- Protects a motor's shaft end, its key and the front of its shaft seal from knocks and dirt until the motor is installed.
- Datum: the motor's mounting face; sizes are distances in front of it.
- Shaft: 22 mm across, tip at 55 mm. From 6.5 mm inward it is 25 mm across.
- Key: 6 mm wide, from 12 to 52 mm, its top 13.5 mm above the axis. It is in place when the guard goes on.
- The motor's front face lies at 5 mm. The seal is set 0.5 mm into it, 25 to 40 mm across.
- Goes on and comes off by hand, without tools, and must stay on in transit.
- It should be seen at once, so that nobody leaves it on. 6,000 a year.

A soft sleeve can hold itself on a ground shaft without marking it, so I mould it in TPE, in yellow, with 1.2 mm walls and a closed end.

The draft that the mould's core needs also makes the grip. The bore is 21.7 mm at the tip and 22.7 mm near the mouth. Only about the last 14 mm at the tip stretches over the 22 mm shaft; the rest slides on freely.

A ridge along the top clears the key at its sides and top, by about 0.4 mm at the motor's end and, through the draft, 0.05 mm at the tip's end. The key thus neither cuts the guard nor is pulled out with it.

At the mouth a flange of 33.5 mm covers the seal's lips. It ends 5.6 mm before the mounting face and so stays 0.6 mm in front of the motor's front face and 1.1 mm off the seal. A wider bore in the last 1.2 mm makes room for the shaft's 25 mm step.

The part in FreeCAD (millimetres):

```python
"""Shaft guard. A sleeve over shaft and key; its draft makes it grip the shaft's nose.

z = 0 is the motor's mounting face and z runs into the motor, so distances in front of it are negative; y is up, toward the key.
"""

import math
import FreeCAD as App
import Part
from FreeCAD import Vector

SEAL_D = 25
SHAFT_D, SHAFT_OUT = 22, 55  # 22 h6
KEY_W, KEY_L, KEYWAY_DEEP, KEY_Z = 6, 40, 3.5, -32  # DIN 6885 A 6 x 6 x 40
GUARD_WALL, GUARD_FLANGE, GUARD_STEP, GUARD_MOUTH = 1.2, 33.5, 28, -5.6


def half_section(points):
    """A half section through the axis from points (r, z)."""
    corners = [Vector(r, 0, z) for r, z in points]
    return Part.Face(Part.makePolygon(corners + corners[:1]))


def span(u0, u1, v0, v1, z, radius=0):
    """A rectangle between two pairs of sizes, at height z."""
    if not radius:
        return Part.makePolygon([Vector(u0, v0, z), Vector(u1, v0, z), Vector(u1, v1, z), Vector(u0, v1, z), Vector(u0, v0, z)])
    arcs = []
    for u, v, start in ((u1 - radius, v0 + radius, 270), (u1 - radius, v1 - radius, 0),
                        (u0 + radius, v1 - radius, 90), (u0 + radius, v0 + radius, 180)):
        angles = [math.radians(start + a) for a in (0, 45, 90)]
        arcs.append([Vector(u + radius * math.cos(a), v + radius * math.sin(a), z) for a in angles])
    edges = []
    for k, arc in enumerate(arcs):
        edges.append(Part.Arc(*arc).toShape())
        edges.append(Part.LineSegment(arc[2], arcs[(k + 1) % 4][0]).toShape())
    return Part.Wire(edges)


def tapered(u0, u1, v0, v1, z0, z1, taper, radius=0):
    """A block from z0 to z1 that narrows by the taper on every side."""
    d = abs(z1 - z0) * math.tan(math.radians(taper))
    start = span(u0, u1, v0, v1, z0, radius)
    end = span(u0 + d, u1 - d, v0 + d, v1 - d, z1, radius - d if radius else 0)
    return Part.makeLoft([start, end], True, True)


nose, mouth, w = -SHAFT_OUT, GUARD_MOUTH, GUARD_WALL
tight, wide = SHAFT_D / 2 - 0.15, SHAFT_D / 2 + 0.35
key_top, key_nose = SHAFT_D / 2 - KEYWAY_DEEP + KEY_W, KEY_Z - KEY_L / 2 - 0.3
origin, axis = Vector(0, 0, 0), Vector(0, 0, 1)

guard = half_section([(0, nose - w), (tight + w, nose - w), (wide + w, mouth - 2.4), (GUARD_STEP / 2, mouth - 2.4), (GUARD_STEP / 2 + 0.1, mouth - w),
                      (GUARD_FLANGE / 2, mouth - w), (GUARD_FLANGE / 2 + 0.05, mouth), (0, mouth)]).revolve(origin, axis, 360)
nose_edge = [e for e in guard.Edges if isinstance(e.Curve, Part.Circle) and abs(e.CenterOfMass.z - (nose - w)) < 0.01]
guard = guard.makeFillet(1.5, nose_edge)
guard = guard.fuse(tapered(-KEY_W / 2 - 0.5 - w, KEY_W / 2 + 0.5 + w, 5, key_top + 0.5 + w, mouth, key_nose - w, 0.55, 1.4)).removeSplitter()

bore = half_section([(0, nose), (tight, nose), (wide, mouth - w), (SEAL_D / 2 + 0.2, mouth - w), (SEAL_D / 2 + 0.3, mouth), (0, mouth)]).revolve(origin, axis, 360)
guard = guard.cut(bore)
guard = guard.cut(tapered(-KEY_W / 2 - 0.5, KEY_W / 2 + 0.5, 5, key_top + 0.5, mouth, key_nose, 0.55))

result = guard.removeSplitter()
Part.show(result)
```
